- Job: on each side of a solar drone's centre section, stop the wing panel from turning about its spar, while the panel can still be slid on and off sideways.
- Datum: the outer face of the centre section's side plate. The axis is level and points outward.
- Plate: 10 mm thick, with a reamed 12 mm hole in a boss 28 mm across. Its inner face can be reached.
- Panel: a level slot 16.15 mm high, which lets the panel float 3 mm fore and aft. Its mouth is 16 mm from the datum, and a thin rib closes it at 48 mm.
- Load: up or down. A twisting moment of about 600 Nm, with its factor, acts 865 mm from the spar and gives 700 N; design for 1 kN, anywhere along the slot.
- Air down to -75 °C.
- 12 a year.

The load may act at the pin's far end, so I size the root for that. A shoulder pin suits the plate: an 11.97 mm spigot in the hole, a 28 mm collar against the face and a 15.9 mm pin in the slot. The pin ends 44 mm out, 4 mm short of the rib.

An M6 thread, 15 mm deep in the spigot's end, takes a screw and washer from inside. The spigot is 9.5 mm long in a 10 mm plate, so the screw pulls the collar tight before the washer can bottom on the spigot.

Without help from the collar, 1 kN x 44 mm on the threaded spigot's 158 mm³ section modulus gives 280 MPa. That is past the yield of 6061, about 276 MPa, so I use 7075, at about 500. The pin is turned from bar in two chuckings.

The model, in CadQuery:

```python
"""Drag pin."""

import cadquery as cq

DRAG_PIN = (16, 44, -865, 32)  # diameter, length, y, z
PIN_D = 12
PIN_THREAD = 15
BOX_SIDE = 10

DRAG_PIN_STEPS = [(PIN_D - 0.03, 0.5 - BOX_SIDE, 0), (28, 0, 4), (DRAG_PIN[0] - 0.1, 4, DRAG_PIN[1])]


def step(d, z0, z1):
    return cq.Workplane("XY", origin=(0, 0, z0)).circle(d / 2).extrude(z1 - z0)


def tapped(d, depth):
    """A blind tapped hole going down from z = 0, with its drill's run-out."""
    core = {4: 3.3, 6: 5, 8: 6.8}[d]
    return (
        cq.Workplane("XZ")
        .polyline([
            (0, 0),
            (d / 2, 0),
            (d / 2, -depth),
            (core / 2, -depth),
            (core / 2, -depth - 4),
            (0, -depth - 4 - 0.3 * core),
        ])
        .close()
        .revolve(360, (0, 0, 0), (0, 1, 0))
    )


lead = 0.5
shank, collar, pin = DRAG_PIN_STEPS

result = (
    step(*collar).edges("%CIRCLE").chamfer(lead)
    .union(step(*shank).faces("<Z").edges().chamfer(lead))
    .union(step(*pin).faces(">Z").edges().chamfer(lead))
    .cut(tapped(6, PIN_THREAD).rotate((0, 0, 0), (1, 0, 0), 180).translate((0, 0, shank[1])))
)
```
